- Purpose: close the mouth of a metal bay, 63×41 mm inside, against radio noise from a plastic-cased module, while cooling air (1.8 l/s) passes through.
- The case is 62×40 outside with 2 mm walls and floats in the bay, so the gap on any side is 0 to 1 mm. All four bay walls must be touched at every position.
- Case windows, 12.5 long and 5.5 wide, are centred 12.5 mm ahead of the shield's rear face: four on each broad side at 16.25 pitch, two on each narrow side 22 apart.
- Ribs in the case hold the shield in a 0.6 mm slot.
- A 3×3 mm light pipe passes through, 12.5 below centre and 1.5 to one side.
- Slides in and out of the bay with the module; nothing may snag.
- 30,000 needed yearly.

One stamping can be both screen and contacts: 301 spring strip, 0.3 mm, nickel-plated for contact. At this volume a progressive die pays.

Twelve fingers, 4.5 mm wide, come out through the windows and stand 2 mm proud of the case. With the widest gap of 1 mm each is still pressed by 1 mm; with no gap it is pressed flush. Their flanks slope at 36° both ways to a rounded crest, so they ride over the bay's edge going in and coming out. Each ends in a 3 mm tail that stays under the case wall and cannot catch.

Bends have an inside radius of at least 1.5 mm across the grain and 1.8 along it, five and six thicknesses, so the hard strip does not crack.

The plate has 54 holes of 4.9 mm at 5.5 pitch, about 1,020 mm² for air. One sits exactly at the light pipe, whose 4.2 mm diagonal passes through it.

The part in FreeCAD (millimetres):

```python
"""EMI shield. Perforated plate with twelve fingers.

Drawn lying on its rear face, from the plate's middle: x is up in the module, y to the side, z ahead.
FINGER_X and SHIELD_X are places along the module, PIPE_Y is a height from its centre.
"""

from math import cos, radians, tan

import FreeCAD as App
import Part
from FreeCAD import Vector

HEIGHT = 62
THICK = 40
WALL = 2
FINGER_X, FINGER_W, FINGER_PITCH, FINGER_PAIR, FINGER_PROUD = 352.5, 4.5, 16.25, 22, 2
FINGER_ANGLE = 36
CREST_R = 1.8
SHIELD_X = 340
SHIELD_T = 0.3
FINGER_TAIL = 3
SHIELD_R = (1.5, 1.8)  # bends across and along the strip's grain
SHIELD_H, SHIELD_W = HEIGHT - 2 * WALL - 0.7, THICK - 2 * WALL  # over the fingers' roots
MESH_D, MESH_PITCH, MESH_COUNT = 4.9, 5.5, (9, 6)
PIPE = 3
PIPE_Y = -12.5


def finger_path(width, outside):
    """Corners of a finger's outer face, (out from the middle, up from the plate), from the plate to the tail."""
    root, slope = width / 2, radians(FINGER_ANGLE)
    peak = outside / 2 + FINGER_PROUD + (CREST_R + SHIELD_T) * (1 / cos(slope) - 1)
    crest, run = FINGER_X - SHIELD_X, (peak - root) / tan(slope)
    return [(root - 2.5, 0), (root, 0), (root, crest - run), (peak, crest), (root, crest + run), (root, crest + run + FINGER_TAIL)]


def finger_section(path, radii):
    """Closed outline of a finger: the path with its corners rounded, SHIELD_T thick to the left."""
    corners = [Vector(x, 0, z) for x, z in path]
    legs = [(end - start).normalize() for start, end in zip(corners, corners[1:])]
    normals = [Vector(-leg.z, 0, leg.x) * SHIELD_T for leg in legs]

    # ends of the straight legs and middles of the bends, on the outer and the inner face
    outer, inner = [corners[0]], [corners[0] + normals[0]]
    for i, radius in enumerate(radii):
        half = legs[i].getAngle(legs[i + 1]) / 2
        setback = radius * tan(half)
        start = corners[i + 1] - legs[i] * setback
        end = corners[i + 1] + legs[i + 1] * setback
        middle = corners[i + 1] + (legs[i + 1] - legs[i]).normalize() * (radius * (1 / cos(half) - 1))
        normal = (normals[i] + normals[i + 1]).normalize() * SHIELD_T
        outer += [start, middle, end]
        inner += [start + normals[i], middle + normal, end + normals[i + 1]]
    outer.append(corners[-1])
    inner.append(corners[-1] + normals[-1])

    edges = []
    for face, tip in ((outer, inner[-1]), (inner[::-1], outer[0])):
        edges.append(Part.LineSegment(face[0], face[1]).toShape())
        for start, middle, end, leg_end in zip(face[1::3], face[2::3], face[3::3], face[4::3]):
            edges.append(Part.Arc(start, middle, end).toShape())
            edges.append(Part.LineSegment(end, leg_end).toShape())
        edges.append(Part.LineSegment(face[-1], tip).toShape())
    return Part.Wire(edges)


PLATE = [width - 2 * (r + SHIELD_T) for width, r in zip((SHIELD_H, SHIELD_W), SHIELD_R)]
MESH = [(PIPE_Y + (k - 2 - row % 2 / 2) * MESH_PITCH, (row - 2) * MESH_PITCH * cos(radians(30)) - PIPE / 2)
        for row in range(MESH_COUNT[1]) for k in range(row % 2, MESH_COUNT[0] + row % 2)]

shield = Part.makeBox(PLATE[0], PLATE[1], SHIELD_T, Vector(-PLATE[0] / 2, -PLATE[1] / 2, 0))
shield = shield.makeFillet(0.2, [edge for edge in shield.Edges if edge.BoundBox.ZLength > SHIELD_T / 2])
mesh = [Part.makeCylinder(MESH_D / 2, SHIELD_T, Vector(x, y, 0)) for x, y in MESH]
shield = shield.cut(mesh)

fingers = []
for angle, width, outside, r, pitch, count in ((0, SHIELD_H, HEIGHT, SHIELD_R[0], FINGER_PAIR, 2),
                                               (90, SHIELD_W, THICK, SHIELD_R[1], FINGER_PITCH, 4)):
    section = finger_section(finger_path(width, outside), (r + SHIELD_T, r, CREST_R + SHIELD_T, r))
    finger = Part.Face(section).extrude(Vector(0, FINGER_W, 0))
    for k in range(count):
        placed = finger.translated(Vector(0, (k - (count - 1) / 2) * pitch - FINGER_W / 2, 0))
        for side in (angle, angle + 180):
            fingers.append(placed.rotated(Vector(0, 0, 0), Vector(0, 0, 1), side))

result = shield.multiFuse(fingers).removeSplitter()
Part.show(result)
```
